In a mobile robot a lithium polymer pack lies under a deck full of payload holes. A screw that is too long could pierce a cell, so something must stop it. In mm from the centre of the pack's top: x aft, y sideways, z up.

- Pack: 58 along x, 155 along y. Two straps go round it at |y| 52 to 72; they rise to z 2.4 and stand out to x ±30.2. Its leads leave forward, below z −7.
- Deck underside at z 15.3; screws may come down anywhere over the pack.
- Support is available at z 4.5: a rear lip at x 31.1 to 32.3, |y| up to 49; end tabs at |y| 79.6 to 80.8, |x| up to 10; and two posts with M3 threads at (−35, ±79).
- A hand-driven screw presses with 50 N, taken anywhere. The part must not touch the straps.
- It comes off at every battery change.
- 150 a year, indoors.

The part has to resist a screw's point and still fit between straps and deck, so it is a sheet of 1.2 mm DC01. It lies directly on the lip, tabs and posts, 4.5 mm above the cells, and covers the pack to beyond its edges.

The front edge is the weak one, because it spans 158 mm between the posts. A flat sheet 63 mm wide would sag about 2.2 mm there under 50 N, half the gap to the cells. A lip bent down, 7 mm high overall, holds the sag to 0.6 mm even if it acts alone. It also covers the pack's upper front edge, and ends above the leads.

Two rounded ears reach the posts, with a relief slot beside each so that the bend does not tear. Two screws free the guard. It is tumbled before zinc plating, since a burr has no place over cells.

The part in FreeCAD (millimetres):

```python
"""Battery guard. A steel roof over the whole pack: a screw that is too long for the deck stops on it, 11 below the deck's top and 4.5 above the cells.
The origin lies 4.5 above the centre of the pack's top: z = 0 is the sheet's underside."""

import math
import FreeCAD as App
import Part
from FreeCAD import Vector

SIDES = (-1, 1)  # left, right
T = 1.2  # sheet; every bend has an inside radius of one thickness
M3_CLEAR = 3.4
BATTERY = (58, 155, 34)
BUFFER_SQUEEZED = 2.1
TRAY_WAIST = BATTERY[0] / 2 + BUFFER_SQUEEZED - T
GUARD_FRONT = -33
GUARD_LIP = 7
GUARD_EAR = 10
GUARD_SCREWS = [(-35, s * 79) for s in SIDES]


def line(a, b):
    return Part.LineSegment(a, b).toShape()


def arc(a, b, c):
    return Part.Arc(a, b, c).toShape()


def flange(length, height, t=T):
    """A flange turned up from an edge that lies along y; the bend starts at x = 0, the sheet's underside is z = 0."""
    def p(x, z):
        return Vector(x, -length / 2, z)

    k = math.sqrt(0.5)
    profile = Part.Wire([
        arc(p(0, 0), p(2 * t * k, 2 * t * (1 - k)), p(2 * t, 2 * t)),
        line(p(2 * t, 2 * t), p(2 * t, height)),
        line(p(2 * t, height), p(t, height)),
        line(p(t, height), p(t, 2 * t)),
        arc(p(t, 2 * t), p(t * k, 2 * t - t * k), p(0, t)),
        line(p(0, t), p(0, 0)),
    ])
    return Part.Face(profile).extrude(Vector(0, length, 0))


nose, back, half = GUARD_FRONT + 2 * T, TRAY_WAIST + 2 * T, GUARD_SCREWS[1][1] + GUARD_EAR / 2
lip = 2 * (half - GUARD_EAR - 2)

corner = 4
bevel = corner * (1 - math.sqrt(0.5))
ends = []  # left, right; each runs from the lip to the back edge
for s, (x, y) in zip(SIDES, GUARD_SCREWS):
    relief, inner, outer = s * lip / 2, s * (half - GUARD_EAR), s * half
    ends.append([
        # bend relief
        line(Vector(nose, relief, 0), Vector(nose + 2, relief, 0)),
        arc(Vector(nose + 2, relief, 0), Vector(nose + 3, relief + s, 0), Vector(nose + 2, inner, 0)),
        # ear
        line(Vector(nose + 2, inner, 0), Vector(x, inner, 0)),
        arc(Vector(x, inner, 0), Vector(x - GUARD_EAR / 2, y, 0), Vector(x, outer, 0)),
        line(Vector(x, outer, 0), Vector(back - corner, outer, 0)),
        # rounded back corner
        arc(Vector(back - corner, outer, 0),
            Vector(back - bevel, s * (half - bevel), 0),
            Vector(back, s * (half - corner), 0)),
    ])
left, right = ends
outline = Part.Wire(
    [line(Vector(nose, -lip / 2, 0), Vector(nose, lip / 2, 0))]
    + right
    + [line(Vector(back, half - corner, 0), Vector(back, corner - half, 0))]
    + left[::-1]
)

guard = Part.Face(outline).extrude(Vector(0, 0, T))
for x, y in GUARD_SCREWS:
    guard = guard.cut(Part.makeCylinder(M3_CLEAR / 2, T + 2, Vector(x, y, -1)))

front = flange(lip, GUARD_LIP)
front.Placement = App.Placement(Vector(nose, 0, T), App.Rotation(Vector(0, 1, 0), 180))
guard = guard.fuse(front).removeSplitter()

# lower corners of the lip
corners = [e for e in guard.Edges
           if abs(e.CenterOfMass.z - (T - GUARD_LIP)) < 0.01
           and abs(abs(e.CenterOfMass.y) - lip / 2) < 0.01]
guard = guard.makeFillet(2, corners)

result = guard
Part.show(result)
```
